- Covers the leads and brackets between a truck's front safety scanner and its plastic hood. It stays on the hood and slides off forward with it.
- Datum: the scanner stand's front face (depths run rearward), the truck's centreline, and the floor.
- Stand: 192 wide, top at 305.
- Scanner: 102 wide, from 200 to 303 high, standing 100 out in front of the stand.
- Hood: its front leans back, 65 deep at height 310 and 86 deep at 652.
- Body wall: 60 deep, top at 306.
- Supports on the hood: flat faces 98 each side of the centreline, with M6 threads 32 deep at heights 413 and 597.
- The supports end at 615, and the cover must close over them.
- Light knocks only. 300 a year, in view of everyone.

Because the cover leaves forward with the hood, it must pass over the scanner and the stand. It is a tray open at the back, and its front has a notch of 108 up to height 306, 3 mm clear of the scanner all round. Inside it is 196 wide, 2 mm off the stand on each side. The front stands 2 mm off the stand too: if its inside lay right on the stand's front face, paint or a stand that sits slightly forward would keep the hood off its seat.

It carries nothing, so 2 mm DC01 is enough, and that sheet folds cleanly. One laser-cut blank is bent into front, two sides and a top flap at 658. The flap is 12 narrower than the cover, which leaves the side bends free, so no corner has to be welded.

The sides' rear edges are cut to the hood's lean with a gap of 2, and step forward below 310 to miss the body wall. The bottom edge at 268 overlaps the stand by 37 mm. Four 6.6 holes meet the threads in the supports.

The part in FreeCAD (millimetres):

```python
"""Column cover. x runs rearward, with the stand's front face at x = -820; y = 0 is the truck's centreline, and z = 0 the floor."""

import math
import FreeCAD as App
import Part
from FreeCAD import Vector

CLEAR = {3: 3.4, 4: 4.5, 5: 5.5, 6: 6.6, 8: 9, 10: 11, 12: 13.5, 16: 17.5}  # ISO 273, medium
FRONT = -760
SKIRT_TOP = 306
HOOD_Z = SKIRT_TOP + 2
HOOD_X = -755
HOOD_LEAN = 3.5
COLUMN_X, COLUMN_HALF, COLUMN_Z, COLUMN_TOP, COLUMN_T = -820, 98, 268, 658, 2
COLUMN_GAP = 2  # between the stand's front face and the cover
COLUMN_SCREWS = [(-788, 413), (-788, 597)]


def tan(angle):
    return math.tan(math.radians(angle))


def rounded_box(low, high, r, *directions):
    """A box between two corners; each direction points from its centre to an edge to round."""
    size = high - low
    box = Part.makeBox(size.x, size.y, size.z, low)
    middle = (low + high) * 0.5
    spots = [middle + Vector(d[0] * size.x / 2, d[1] * size.y / 2, d[2] * size.z / 2) for d in directions]
    edges = [e for e in box.Edges if any((e.CenterOfMass - s).Length < 0.01 for s in spots)]
    return box.makeFillet(r, edges)


def hood_front(z):
    return HOOD_X + (z - HOOD_Z) * tan(HOOD_LEAN)


def make_column_cover():
    x, half, top = COLUMN_X - COLUMN_GAP - COLUMN_T, COLUMN_HALF + COLUMN_T, COLUMN_TOP - 3 * COLUMN_T
    hood = hood_front(top) - 2

    # front wall and flanks
    bends = [(-1, -1, 0), (-1, 1, 0)]
    outer = rounded_box(Vector(x, -half, COLUMN_Z), Vector(hood, half, top), 2 * COLUMN_T, *bends)
    inner = rounded_box(Vector(x + COLUMN_T, -half + COLUMN_T, COLUMN_Z - 1),
                        Vector(hood + 1, half - COLUMN_T, top + 1), COLUMN_T, *bends)
    cover = outer.cut(inner)

    # rear edges of the flanks, along the hood
    points = [(FRONT - 2, COLUMN_Z), (hood, COLUMN_Z), (hood, top), (HOOD_X - 2, HOOD_Z + 2), (FRONT - 2, HOOD_Z + 2)]
    profile = Part.makePolygon([Vector(px, half, pz) for px, pz in points + points[:1]])
    cover = cover.cut(Part.Face(profile).extrude(Vector(0, -2 * half, 0)))

    # top, folded back from the front wall
    width = half - 3 * COLUMN_T
    bend = (-1, 0, 1)
    outer = rounded_box(Vector(x, -width, top - 10), Vector(hood, width, COLUMN_TOP), 2 * COLUMN_T, bend)
    inner = rounded_box(Vector(x + COLUMN_T, -width - 1, top - 11),
                        Vector(hood + 1, width + 1, COLUMN_TOP - COLUMN_T), COLUMN_T, bend)
    cover = cover.fuse(outer.cut(inner)).removeSplitter()

    # clears the scanner
    window = rounded_box(Vector(x - 1, -54, COLUMN_Z - 10), Vector(x + COLUMN_T + 1, 54, 306), 4, (0, -1, 1), (0, 1, 1))
    cover = cover.cut(window)

    for sx, sz in COLUMN_SCREWS:
        cover = cover.cut(Part.makeCylinder(CLEAR[6] / 2, 2 * half + 2, Vector(sx, -half - 1, sz), Vector(0, 1, 0)))
    return cover.removeSplitter()


result = make_column_cover()
Part.show(result)
```
